A cable enters the top of an underwater servo through a gland, and this is the nut that tightens it. Heights are from the case's top face.

The gland's stem, already fixed, has an M14×1 outside thread up to 4.4 mm and a 12.6 mm pilot up to 5.9. In its 7.5 mm socket, whose floor is at 1.0, lie a rubber seal of 4.5 mm bore, 7.5 mm outside and 5 mm length, and on it a slip washer 7.4 × 1 mm. The nut must squeeze the seal by about 16% round the 4.5 mm cable, the same every time, with no torque wrench.

Customers use an ordinary spanner. The case below is hard-anodised aluminium, in seawater at 3 MPa. Stay within 25 mm across and 10 mm high. Needed: 500 a year.

To get the same squeeze without a torque wrench, the nut stops on the case. Its inner roof is then at 6.2 mm. Floor 1.0, seal 5 and washer 1 would stack to 7.0, so the seal must lose 0.8 mm, or 16%.

With the seal as given, that fails. Rubber keeps its volume, and this seal already fills the space between socket and cable: 23 mm³ of it would have to neck the cable from 4.5 to 3.7 mm, so the nut jams short of the case or crushes the cable. So the seal's designer is asked to bring its outside down from 7.5 to 7.3 mm. It then still fills the socket when the nut is down, and necks the cable only to 4.1 mm. The nut is drawn for that seal: its length stays 5 mm, so the roof at 6.2 mm still takes 16% off it.

The M14×1 thread is 4.7 mm deep, with a plain 13 mm bore above for the pilot. The roof is 1.3 mm thick, and its 4.6 mm hole guides the cable.

Outside is a 17 mm hexagon, a common spanner size, which leaves 1.5 mm of wall over the thread at the flats. The nut is 7.5 mm high. Its crown is rounded at R2.5 and its corners are trimmed to 19 mm, which blunts them for hands and lines.

It is turned and milled from 6061-T6 and hard anodised. The same metal as the case gives no galvanic couple in seawater.

CAD program (build123d, mm):

```python
"""Penetrator. The gland's cap nut; stands on z = 0."""

import math
from build123d import *

THREAD_LEAD = 0.1
PITCH = {2: 0.4, 3: 0.5, 4: 0.7, 8: 1, 14: 1}
SMALL_LEAD = 0.2
HEX_AF = 17
HEX_D = 19
HEX_H = 7.5
CROWN_R = 2.5
CABLE_HOLE = 4.6
NUT_D, NUT_THREAD, NUT_ROOF = 14, 4.7, 6.2  # M14x1
UP = (Align.CENTER, Align.CENTER, Align.MIN)


def half_section(points):
    """A sketch of (radius, z) points, to be revolved about Z."""
    with BuildSketch(Plane.XZ) as section:
        with BuildLine():
            Polyline(*dict.fromkeys(points), close=True)
        make_face()
    return section.sketch


def holes(places, z, way, steps, lead=0.0, point=False):
    """Cuts stepped holes from z, along +Z (way 1) or -Z. steps: (diameter, depth); point: a 118 degree drill ends them."""
    mouth, last = steps[0][0] / 2, steps[-1]
    profile, start = [(0, 0), (mouth + lead, 0)], lead
    for d, depth in steps:
        profile += [(d / 2, start), (d / 2, depth)]
        start = depth
    profile.append((0, last[1] + point * last[0] / 2 / math.tan(math.radians(59))))
    with BuildPart() as cutter:
        revolve(half_section([(r, way * depth) for r, depth in profile]), Axis.Z)
    with Locations(*[(x, y, z) for x, y in places]):
        add(cutter.part, mode=Mode.SUBTRACT)


def rim_at(part, z):
    """The outer edges of the largest flat face at z."""
    return part.faces().filter_by(Plane.XY).filter_by_position(Axis.Z, z - 0.01, z + 0.01).sort_by(SortBy.AREA)[-1].outer_wire().edges()


with BuildPart() as penetrator:
    Cylinder(HEX_D / 2, HEX_H, align=UP)
    fillet(rim_at(penetrator, HEX_H), CROWN_R)
    with BuildSketch():
        RegularPolygon(HEX_AF / 2, 6, major_radius=False)
    extrude(amount=HEX_H, mode=Mode.INTERSECT)
    holes([(0, 0)], 0, 1, [(NUT_D, NUT_THREAD), (NUT_D - PITCH[NUT_D], NUT_ROOF)], THREAD_LEAD)
    holes([(0, 0)], HEX_H, -1, [(CABLE_HOLE, HEX_H)], SMALL_LEAD)

result = penetrator.part
```
